Please design the input shaft of a knee drive. It takes 2.8 N m at peak from the motor's rotor, at up to 760 rpm, and drives three planets in grease.

Measure from the shaft's lower end. Two ball bearings, 8 x 16 x 5 mm, sit at 0 to 5 and 16 to 21. Between them run the planets: 45 teeth, module 0.5, 20°, profile shift −0.3, 9.8 wide, 15.75 from the axis, inside a fixed ring of 108 teeth. The reduction is 7:1. The rotor hub, bore 8.025, lies from 21 to 33.5 and is clocked by a 2 x 2 x 10 key centred at 27.1. An M8 x 1 nut, 4 high, clamps it with 4 kN. A magnet holder with an M3 stem, 6 long, seats on the far end at 38. Yearly need: 200.

A fixed ring of 108 and 7:1 give 108 / 6 = 18 teeth. Each mesh carries 2,800 / (3 × 4.5) = 207 N, which on 9.8 mm of face means about 860 MPa of contact stress. That calls for a hard surface, so the shaft is 16MnCr5, turned, hobbed, case-hardened and ground. Both threads are masked before carburising, because a hardened thread this fine is brittle.

The teeth are cut in one piece with the shaft, because a separate pinion on an 8 mm shaft would have no wall left. Their profile shift of +0.3 matches the planets. It also lifts the roots to 8.05 mm, just clear of the 8.005 mm journals, so the hob does not mark the bearing seats as long as it goes no deeper. The teeth are 0.04 mm thinner for backlash. Feeding a standard hob deeper for that would take 0.04 / (2 × tan 20°) = 0.055 mm, put the roots at 7.94 mm and cut into the seats. Instead it makes a second pass at the same depth, shifted 0.04 mm along its axis.

The teeth are 11 mm long and fill the space between the bearings. Their upper end is the shoulder against which the nut clamps bearing and hub. Friction then carries the torque; the key, seated 1.2 mm deep, only clocks. The end is threaded M8 x 1 outside and M3 inside.

The model, in FreeCAD:

```python
"""Sun shaft. Its lower end, from which the brief measures, lies at z = -2.5."""

import math
import FreeCAD as App
import Part
from FreeCAD import Vector

LEAD_IN = 0.5
MODULE, PRESSURE, SHIFT, BACKLASH = 0.5, 20, 0.3, 0.04
SUN_TEETH = 18
SUN_TIP = MODULE * (SUN_TEETH / 2 + 1 + SHIFT)
PLANET_W, PLANET_PLAY, SHIM_T = 9.8, 0.2, 0.5
GEAR_Z = 2.5
GEAR_TOP = GEAR_Z + PLANET_W + PLANET_PLAY + 2 * SHIM_T
ROTOR_BEARING_D = 8
ROTOR_BEARING_B = 5
JOURNAL_D = ROTOR_BEARING_D + 0.005
HUB_TOP = 31
SUN_TOP = 35.5
KEY_B, KEY_L, KEY_DEPTH, KEY_Z = 2, 10, 1.2, 24.6
MAGNET_THREAD = 6
PITCH = {2: 0.4, 2.5: 0.45, 3: 0.5, 4: 0.7, 8: 1}  # M8 is fine


def polar(r, angle):
    return Vector(r * math.cos(math.radians(angle)), r * math.sin(math.radians(angle)), 0)


def turned(profile):
    """The solid that a profile of (radius, z) sweeps about z."""
    points = [Vector(r, 0, z) for r, z in profile]
    face = Part.Face(Part.makePolygon(points + points[:1]))
    return face.revolve(Vector(0, 0, 0), Vector(0, 0, 1), 360)


def tapped(d, depth):
    """A blind tapped hole below z = 0, with room under the tap."""
    core, drilled = (d - PITCH[d]) / 2, depth + 2 * PITCH[d]
    return turned([(0, 0), (d / 2, 0), (d / 2, -depth), (core, -depth), (core, -drilled), (0, -drilled)])


def spline(points):
    curve = Part.BSplineCurve()
    curve.interpolate(points)
    return curve.toShape()


def teeth_outline(teeth, shift, root, tip, thinner):
    """Involute teeth, the first one on +x."""
    alpha = math.radians(PRESSURE)
    pitch, base = MODULE * teeth / 2, MODULE * teeth / 2 * math.cos(alpha)
    involute = lambda a: math.tan(a) - a
    half = (MODULE * (math.pi / 2 + 2 * shift * math.tan(alpha)) - thinner) / (2 * pitch) + involute(alpha)
    start = max(root, base)
    flank = [(r, math.degrees(half - involute(math.acos(base / r)))) for r in (start + (tip - start) * f for f in (0, 0.15, 0.4, 0.7, 1))]
    edges, step, foot = [], 360 / teeth, flank[0][1]
    for middle in (k * step for k in range(teeth)):
        if root < start:
            edges.append(Part.LineSegment(polar(root, middle - foot), polar(start, middle - foot)).toShape())
        edges.append(spline([polar(r, middle - a) for r, a in flank]))
        edges.append(Part.Arc(*(polar(tip, middle + f * flank[-1][1]) for f in (-1, 0, 1))).toShape())
        edges.append(spline([polar(r, middle + a) for r, a in reversed(flank)]))
        if root < start:
            edges.append(Part.LineSegment(polar(start, middle + foot), polar(root, middle + foot)).toShape())
        edges.append(Part.Arc(*(polar(root, middle + a) for a in (foot, step / 2, step - foot))).toShape())
    return Part.Face(Part.Wire(edges))


SUN_FOOT, SUN_THREAD, NUT_THREAD_Z = GEAR_Z - ROTOR_BEARING_B, MAGNET_THREAD + 1, HUB_TOP - 1.2
JOURNAL_R = JOURNAL_D / 2
SUN_END = [(ROTOR_BEARING_D / 2 - LEAD_IN, SUN_TOP), (ROTOR_BEARING_D / 2, SUN_TOP - LEAD_IN), (ROTOR_BEARING_D / 2, NUT_THREAD_Z + LEAD_IN)]  # threaded for the nut


def keyseat():
    x, r = JOURNAL_R - KEY_DEPTH, KEY_B / 2
    low, high = KEY_Z - KEY_L / 2, KEY_Z + KEY_L / 2
    # DIN 6885 A 2 x 2 x 10
    return Part.Face(Part.Wire([
        Part.LineSegment(Vector(x, r, low + r), Vector(x, r, high - r)).toShape(),
        Part.Arc(Vector(x, r, high - r), Vector(x, 0, high), Vector(x, -r, high - r)).toShape(),
        Part.LineSegment(Vector(x, -r, high - r), Vector(x, -r, low + r)).toShape(),
        Part.Arc(Vector(x, -r, low + r), Vector(x, 0, low), Vector(x, r, low + r)).toShape(),
    ]))


sun = turned([(0, SUN_FOOT), (JOURNAL_R - LEAD_IN, SUN_FOOT), (JOURNAL_R, SUN_FOOT + LEAD_IN), (JOURNAL_R, NUT_THREAD_Z), *SUN_END[::-1], (0, SUN_TOP)])
gear = teeth_outline(SUN_TEETH, SHIFT, SUN_TIP - 2.25 * MODULE, SUN_TIP, BACKLASH)
gear = gear.translated(Vector(0, 0, GEAR_Z)).extrude(Vector(0, 0, GEAR_TOP - GEAR_Z))
sun = sun.fuse(gear).removeSplitter()
sun = sun.cut(keyseat().extrude(Vector(KEY_B, 0, 0)))
sun = sun.cut(tapped(3, SUN_THREAD).translated(Vector(0, 0, SUN_TOP)))

result = sun.removeSplitter()
Part.show(result)
```
